Close the underside of an electric cylinder's belt housing, so that fingers, dust and oil mist stay away from two pulleys turning at 3,000 rpm, yet a fitter can open it to check the belt; 600 are needed a year. Measured from the screw pulley's axis, with y pointing away from the motor, the housing has a rebate 3 mm deep from x = -31 to 31 mm and from y = -104.5 to 31 mm, with 4.5 mm corner radii, and its floor has M3 threads 9 mm deep at (±26, ±24) and (0, -100), around an opening up to 59 mm wide. The pulleys' end faces run only 1 mm inside the rebate's floor, and although no drive force reaches this part, the fitter may carry the unit, 7.5 kg at most, with a palm under it, which is 74 N.

With pulleys turning 1 mm behind it, the cover has to be flat inside and stay flat under a hand. I use 3 mm 5052-H32 sheet, which fills the rebate flush. Across the 59 mm opening, a strip as wide as the span bends 74 x 59³ / (48 x 70,000 x 133) = 0.03 mm.

The outline is 61.2 x 134.7 mm, 0.4 mm inside the rebate along each straight edge, so it drops in and still overlaps the widest part of the opening by 1.1 mm on each side. Its corners are rounded to 4.5 mm, because square ones would foul the rebate's.

Five 3.4 mm holes match the M3 threads. They are countersunk to 6.8 mm from outside, so the screw heads lie flush and also centre the sheet. Each countersink is 1.7 mm deep and would break through a 1.5 mm sheet; here 1.3 mm of straight hole remains.

Laser cutting needs no tool of its own for 600 a year. The countersinks follow, then anodising.

The model, in OpenSCAD:

```openscad
// Pulley cover.

$fn = 96;

CLEAR_3 = 3.4;  // M3 clearance hole
SUNK_3 = 6.8;   // ISO 10642: M3 countersink
BOX_W = 65;
BOX_BACK = 32.5;
BOX_FRONT = -106;
RIM = 1.5;
COVER_T = 3;
COVER_PLAY = 0.4;
COVER_R = 4.5;
COVER_SCREWS = [[-26, -24], [-26, 24], [26, -24], [26, 24], [0, -100]];
eps = 0.01;

module box_outline(inset, radius) {
    translate([0, (BOX_BACK + BOX_FRONT) / 2])
        offset(r = radius)
            square([BOX_W - 2 * (inset + radius),
                    BOX_BACK - BOX_FRONT - 2 * (inset + radius)], center = true);
}

// 90 degree countersink, open at the underside
module screw_hole() {
    rotate_extrude()
        polygon([
            [0, -eps],
            [SUNK_3 / 2 + eps, -eps],
            [CLEAR_3 / 2, (SUNK_3 - CLEAR_3) / 2],
            [CLEAR_3 / 2, COVER_T + eps],
            [0, COVER_T + eps]
        ]);
}

module cover() {
    difference() {
        linear_extrude(COVER_T)
            box_outline(RIM + COVER_PLAY, COVER_R);
        for (p = COVER_SCREWS)
            translate(p) screw_hole();
    }
}

cover();
```
